- Fixed body of a hollow-shaft motor: holds stator, bearings and boards; passes 14 W to the cover. Peak torque 2.5 N m.
- Heights from the module's rear face; positions as radius/angle, fours every 90°.
- Bearings 44 × 5 mm at heights 10 and 18; a 0.6 mm high spring pushes the lower one down.
- Stator: 50 mm bore, heights 15.1–25.6; 2 mm key at 24.7/95°; wires down to 10.9.
- Cover: seats at 6, spigot 76.52 mm, rim 79 mm across up to 5; four M2.5 at 35.5/60°. Host: four M3 at 36/30°.
- Driver board seats at 6: M2 at 30.3/60°, 34.2/180°, 30.3/300°; 2 mm dowels at 34.7/168° and 348°. On its upper side a 14.4 × 4 mm socket at 32.1/90° rises to 8.2, the angle sensor to 6.9.
- Terminal board, 0.8 mm, underside at 9.5: M2 at 35/68.2° and 111.8°; 14 × 4 mm plug at 32.1/90° points down.
- Side pin, 5.5 mm, at 230°, height 5.
- Turning: 56 mm encoder ring, 7.3–8.5; rotor rim from 13.
- 1,500 a year.

Stator and bearings must share one axis, and heat must leave downward. One piece of 6061-T6 does both. It is turned from bar, with the stator seat and both bearing seats cut in one chucking, then milled, tapped and anodised.

A central tube, 49.9 mm outside, takes the stator as a bonded slip fit. Its 44.02 mm seats leave a 2.9 mm wall inside the stator, less at the key. Between them stands a 2.4 mm shoulder: the upper bearing rests on it and the spring pushes from below. A groove in the tube takes about two thirds of the stator's key.

The floor is 2.7 mm thick, thinning to 1.5 mm over the encoder ring's edge and 1.7 mm under the terminal board, whose plug passes through a slotted window. Three bosses reach down to height 6 to carry the board. The outer rim stops at 12.6 mm, 0.4 mm under the rotor. A 76.6 mm register centres the cover, and the upper third of a round-ended seat, half at the rim, holds the side pin.

CAD program (CadQuery, mm):

```python
"""Base."""

from math import cos, hypot, radians, sin
import cadquery as cq

OUTER_D = 79
YOKE_Z = 13
RUNNING_GAP = 0.4
BASE_TOP = YOKE_Z - RUNNING_GAP
SEAM_Z = 5
SEAM_EDGE = 0.1
LEAD_IN = 0.3
NOTCH_ANGLE = 270
NOTCH_HALF = 18.5
PIN_ANGLE = 230
PIN_NOSE_R = 36.7  # centre of its round nose
PIN_SEAT_D = 5.6
BEARING_D = 44
BEARING_W = 5
SEAT_D = BEARING_D + 0.02
LOWER_BEARING_Z = 10
UPPER_BEARING_Z = 18
SHOULDER_Z = UPPER_BEARING_Z + BEARING_W
SPACER_Z = LOWER_BEARING_Z + BEARING_W
SPRING_FITTED = 0.6
SPRING_SEAT_Z = SPACER_Z + SPRING_FITTED
YOKE_BORE = 76
ENCODER_D = 56
ENCODER_T = 1.2
ENCODER_Z = 7.3  # 0.4 over the sensor
ENCODER_TOP = ENCODER_Z + ENCODER_T
ENCODER_ROOM_D = ENCODER_D + 2 * RUNNING_GAP
ENCODER_ROOM_Z = ENCODER_TOP + 0.5
STATOR_BORE = 50
STATOR_Z = 15.1
STATOR_ANGLE = 95  # the first tooth, and the key under it
KEY_R = 24.7  # a dowel lies in a groove of the tube and a notch of the stack
KEY_Z = 13
KEYWAY_D = 2.05
TUBE_D = STATOR_BORE - 0.1  # bonded slip fit
TUBE_BORE = 41
TUBE_FOOT_D = 53
FLOOR_TOP = 10.5
FLOOR_Z = 7.8
JOINT_Z = 6  # the face that board and cover are screwed to
REGISTER_D = 76.6
ROOM_R = 33
BAY_R = 37.3
BAY_ANGLES = (0, 90, 180)
BAY_CORNER = 2.5
SOCKET_BAY_R = 35.2
SILL_R = 28
MOUNT_PCD = 72  # rear flange: 4 x M3, ISO 261; screws enter 9 to 10.5 from the rear face
MOUNT_ANGLE = 30
MOUNT_THREAD = 3
COVER_PCD = 71
COVER_ANGLE = 60
COVER_THREAD = 2.5
BOARD_SCREWS = ((30.3, 60), (34.2, 180), (30.3, 300))  # radius and angle; uneven, so the board fits one way only
BOARD_THREAD = 2
BOSS_D = 5
BOSS_L = 10.6
DOWELS = ((34.7, 168), (34.7, 348))  # in a slot and a hole of the board; they place the angle sensor and lead the motor socket in
DOWEL_D = 2  # ISO 2338 m6
DOWEL_SEAT_D = DOWEL_D + 0.03  # reamed, bonded slip fit
TERMINAL_Z = 9.5
TERMINAL_Y = 29.5  # its straight inner edge
TERMINAL_HALF = 26
TERMINAL_CORNER = 2.1
TERMINAL_SCREWS = ((35, 68.2), (35, 111.8))
PLUG_Y = 32.1
PLUG_WINDOW = (18, 5.2)


def polar(radius, angle):
    return radius * cos(radians(angle)), radius * sin(radians(angle))


def half_section(corners):
    """Half of a turned section, from corners (diameter, z) or (diameter, z, chamfer)."""
    points = [cq.Vector(c[0] / 2, c[1]) for c in corners]
    outline = []
    for i, (corner, point) in enumerate(zip(corners, points)):
        if len(corner) == 3:
            for neighbour in (points[i - 1], points[(i + 1) % len(points)]):
                outline.append(point + (neighbour - point).normalized() * corner[2])
        else:
            outline.append(point)
    return cq.Workplane("XZ").polyline([(p.x, p.y) for p in outline]).close()


def sector(inner, outer, middle, half, corner, height):
    """Part of a ring, half degrees to each side of its middle."""
    return (
        cq.Workplane("XY")
        .moveTo(*polar(inner, middle - half))
        .lineTo(*polar(outer, middle - half))
        .threePointArc(polar(outer, middle), polar(outer, middle + half))
        .lineTo(*polar(inner, middle + half))
        .threePointArc(polar(inner, middle), polar(inner, middle - half))
        .close()
        .extrude(height)
        .edges("|Z")
        .fillet(corner)
    )


def base_pocket():
    """The relief over the board, less the three bosses that carry it."""
    height = FLOOR_Z - JOINT_Z
    pocket = cq.Workplane("XY").circle(ROOM_R).extrude(height)
    for angle in BAY_ANGLES:
        pocket = pocket.union(sector(SILL_R, BAY_R, angle, NOTCH_HALF, BAY_CORNER, height))
    pocket = pocket.union(sector(SILL_R, SOCKET_BAY_R, NOTCH_ANGLE, NOTCH_HALF, BAY_CORNER, height))
    for radius, angle in BOARD_SCREWS:
        x, y = polar(radius + BOSS_D / 2, angle)
        boss = cq.Workplane("XY").center(x, y).slot2D(BOSS_L, BOSS_D, angle).extrude(height)
        pocket = (
            pocket.cut(boss)
            .edges("|Z")
            .sort(lambda e: hypot(e.Center().x - x, e.Center().y - y))[:2]
            .fillet(BAY_CORNER)
        )
    return pocket.translate((0, 0, JOINT_Z))


def terminal_pocket():
    """The terminal board's seat, against the base's rim."""
    inner = TERMINAL_Y / cos(radians(TERMINAL_HALF))
    outer = YOKE_BORE / 2
    return (
        cq.Workplane("XY", origin=(0, 0, TERMINAL_Z))
        .moveTo(*polar(inner, 90 - TERMINAL_HALF))
        .lineTo(*polar(outer, 90 - TERMINAL_HALF))
        .threePointArc((0, outer), polar(outer, 90 + TERMINAL_HALF))
        .lineTo(*polar(inner, 90 + TERMINAL_HALF))
        .close()
        .extrude(FLOOR_TOP - TERMINAL_Z)
        .edges("|Z")
        .fillet(TERMINAL_CORNER)
    )


def plug_window():
    return (
        cq.Workplane("XY", origin=(0, PLUG_Y, FLOOR_Z))
        .slot2D(*PLUG_WINDOW)
        .extrude(FLOOR_TOP - FLOOR_Z)
    )


def pin_seat():
    """The side pin's round-nosed seat, at the pin's angle."""
    r = PIN_SEAT_D / 2
    plane = cq.Plane(origin=(0, 0, SEAM_Z), xDir=(*polar(1, PIN_ANGLE), 0), normal=(0, 0, 1))
    return (
        cq.Workplane(plane)
        .moveTo(PIN_NOSE_R - r, 0)
        .threePointArc((PIN_NOSE_R - r * cos(radians(45)), r * sin(radians(45))), (PIN_NOSE_R, r))
        .lineTo(PIN_NOSE_R + PIN_SEAT_D, r)
        .lineTo(PIN_NOSE_R + PIN_SEAT_D, 0)
        .close()
        .revolve(360, (0, 0, 0), (1, 0, 0))
    )


base = half_section([
    (SEAT_D, ENCODER_ROOM_Z, LEAD_IN), (ENCODER_ROOM_D, ENCODER_ROOM_Z), (ENCODER_ROOM_D, JOINT_Z),
    (REGISTER_D, JOINT_Z), (REGISTER_D, SEAM_Z, LEAD_IN), (OUTER_D, SEAM_Z, SEAM_EDGE),
    (OUTER_D, BASE_TOP, SEAM_EDGE), (YOKE_BORE, BASE_TOP), (YOKE_BORE, FLOOR_TOP), (TUBE_FOOT_D, FLOOR_TOP),
    (TUBE_FOOT_D, STATOR_Z), (TUBE_D, STATOR_Z), (TUBE_D, SHOULDER_Z, LEAD_IN), (SEAT_D, SHOULDER_Z, LEAD_IN),
    (SEAT_D, UPPER_BEARING_Z), (TUBE_BORE, UPPER_BEARING_Z),
    (TUBE_BORE, SPRING_SEAT_Z), (SEAT_D, SPRING_SEAT_Z)]).revolve(360, (0, 0, 0), (0, 1, 0))
base = base.cut(base_pocket())
# Keyway for the stator
base = (
    base.copyWorkplane(cq.Workplane("XY", origin=(0, 0, SHOULDER_Z)))
    .pushPoints([polar(KEY_R, STATOR_ANGLE)])
    .hole(KEYWAY_D, SHOULDER_Z - KEY_Z)
)
# Seat of the terminal board, and the window for its plug
base = base.cut(terminal_pocket()).cut(plug_window())
base = base.cut(pin_seat())
base = (
    base.copyWorkplane(cq.Workplane("XY", origin=(0, 0, SHOULDER_Z)))
    .polarArray(MOUNT_PCD / 2, MOUNT_ANGLE, 360, 4)
    .hole(MOUNT_THREAD)
    .polarArray(COVER_PCD / 2, COVER_ANGLE, 360, 4)
    .hole(COVER_THREAD)
    .pushPoints([polar(*screw) for screw in BOARD_SCREWS + TERMINAL_SCREWS])
    .hole(BOARD_THREAD)
)
base = (
    base.copyWorkplane(cq.Workplane("XY", origin=(0, 0, FLOOR_TOP)))
    .pushPoints([polar(*dowel) for dowel in DOWELS])
    .cskHole(DOWEL_SEAT_D, DOWEL_D + 2 * LEAD_IN, 90)
)

result = base
```
